A survey vehicle stands on two tubular skids, each joined to two flat struts. This part makes one of those joints. Take x outward from the strut's face, z up from the floor, and y = 0 at the strut's middle.

- Skid: 32 mm pipe along y, centred at x = 29, z = 16, with a 4.6 mm hole in its top.
- Strut: M4 threads at y = ±17, z = 47, and a countersunk M5 screw coming outward at y = 0, z = 18.
- An M6 lock screw with a 13.4 mm head, at y = 0, z = 48, must come out sideways with this part in place.
- Load: 160 N upward from the skid, when the vehicle lands on two corners.
- The skid, not this part, touches the ground.
- Sea water; 160 a year.

Landing pushes up 29 mm outside the strut, which peels the foot of the part away: 160 x 29 = 4,640 N mm. The M5 screw near the bottom holds it, with about 130 N over the 36 mm up to the flange's top edge. Its nut drops into a pocket from below and can't turn.

A ring with a flange, a nut pocket and a notch is awkward to mill, so it is sintered in PA12. The ring is 28 mm long, with 0.15 mm of clearance round the pipe. It is open below and ends 2 mm above the floor, so the skid takes the wear.

The flange is 10.5 mm thick. A 16 mm notch, open at the top, lets the lock screw out. A boss over the pipe takes a tapping screw whose tip enters the skid's hole and keeps it from sliding or turning.

CAD program (build123d, mm):

```python
"""Skid saddle."""

from collections import namedtuple
from build123d import *

CLEAR = {2: 2.4, 2.5: 2.9, 3: 3.4, 4: 4.5, 5: 5.5, 6: 6.6}
NUT = {3: (5.5, 2.4), 4: (7, 3.2, 5), 5: (8, 4.7, 6.2), 6: (10, 5.2, 7)}  # across flats, hexagon, height with the nylon ring
PLATE = 10
INNER = 101  # from the vehicle's middle to the inner faces of its frame's side plates
OUTER = INNER + PLATE
PIPE_D = 32
SKID_X = 156
SADDLE_W = 28
SADDLE_BOLT = (17, 47)
SADDLE_FLANGE = 10.5
SADDLE_TOP = 38
SADDLE_BOSS = 41
SADDLE_TIE, SADDLE_NUT = 18, 4  # the bolt that holds a saddle's foot to its strut
STRUT_T = 6
STRUT_LOCK = 48
DOWN = (Align.CENTER, Align.CENTER, Align.MAX)
X, Y, Z = Vector(1, 0, 0), Vector(0, 1, 0), Vector(0, 0, 1)


def at(point, way=Z, x_way=None):
    """A place whose z axis points along way."""
    return Plane(Vector(point), x_dir=x_way, z_dir=Vector(way)).location


def mirrored(half, across="x"):
    """Corners (u, v, radius) followed by their mirror images in reverse."""
    flip = (lambda u, v, *r: (-u, v, *r)) if across == "x" else (lambda u, v, *r: (u, -v, *r))
    return [*half, *(flip(*c) for c in reversed(half) if flip(*c) != c)]


def outline(points, plane=Plane.XY):
    """A closed sketch through corners (u, v) or (u, v, radius)."""
    with BuildSketch(plane) as sketch:
        with BuildLine():
            Polyline(*[p[:2] for p in points], close=True)
        make_face()
        for u, v, *radius in points:
            if radius and radius[0]:
                fillet(sketch.vertices().sort_by_distance((u, v, 0))[0], radius[0])
    return sketch.sketch


Bore = namedtuple("Bore", "kind at way d depth blind")
hole_table = []  # the holes of the pieces built so far, each with the way out of its mouth


def spots_of(spots):
    return [s if isinstance(s, Location) else Pos(s) for s in spots]


def point(place, x, y, z):
    return (place * Pos(x, y, z)).position


def axis(place, way=Z):
    return point(place, *way) - place.position


def cut_holes(kind, spots, d, depth, profile, blind=False):
    hole_table.extend(Bore(kind, s.position, axis(s), d, depth, blind) for s in spots_of(spots))
    section = Face(Wire.make_polygon([(r, 0, z) for r, z in ((0, profile[0][1]), *profile, (0, profile[-1][1]))]))
    with Locations(*spots_of(spots)):
        add(Solid.revolve(section, 360, Axis.Z), mode=Mode.SUBTRACT)


def drill(spots, d, depth):
    cut_holes("drill", spots, d, depth, [(d / 2, 0), (d / 2, -depth)])


def make_skid_saddle():
    """x = 0 lies on the strut, z = 0 on the floor; the ring is open below, where the skid stands."""
    axis, r, (ear, high) = SKID_X - OUTER - PLATE - STRUT_T, PIPE_D / 2, SADDLE_BOLT
    with BuildPart() as saddle:
        with BuildSketch(Plane.YZ):
            add(outline(mirrored([(SADDLE_W / 2 - 1, 24), (ear + 7, high - 8, 6), (ear + 7, high + 7, 5)])))
            with Locations((0, STRUT_LOCK + 8)):
                SlotCenterToCenter(16, 16, rotation=90, mode=Mode.SUBTRACT)  # lets the lock screw out
        extrude(amount=SADDLE_FLANGE)
        extrude(outline([(0, 10), (axis - r + 2, 2, 3), (axis + r + 4, 2, 10), (axis + r + 4, SADDLE_TOP, 14), (0, SADDLE_TOP)], Plane.XZ), SADDLE_W / 2, both=True)
        with Locations((axis, 0, SADDLE_BOSS)):
            Cylinder(5.5, SADDLE_BOSS - SADDLE_TOP + 1, align=DOWN)
        with Locations(at((axis, 0, r), Y)):
            Cylinder(r + 0.15, 60, mode=Mode.SUBTRACT)
        with Locations((axis, 0, 0)):
            Box(20, 60, 12, mode=Mode.SUBTRACT)
        drill([at((SADDLE_FLANGE, s * ear, high), X) for s in (-1, 1)], CLEAR[4], SADDLE_FLANGE)
        drill([at((0, 0, SADDLE_TIE), -X)], CLEAR[5], axis - r - 2)
        with Locations((SADDLE_NUT, 0, 0)):
            Box(NUT[5][2] + 0.4, NUT[5][0] + 0.4, SADDLE_TIE + 5, align=(Align.MIN, Align.CENTER, Align.MIN), mode=Mode.SUBTRACT)  # traps the nut
        drill([(axis, 0, SADDLE_BOSS)], 3.3, 12)  # its screw's tip keys the skid
    return saddle.part


result = make_skid_saddle()
```
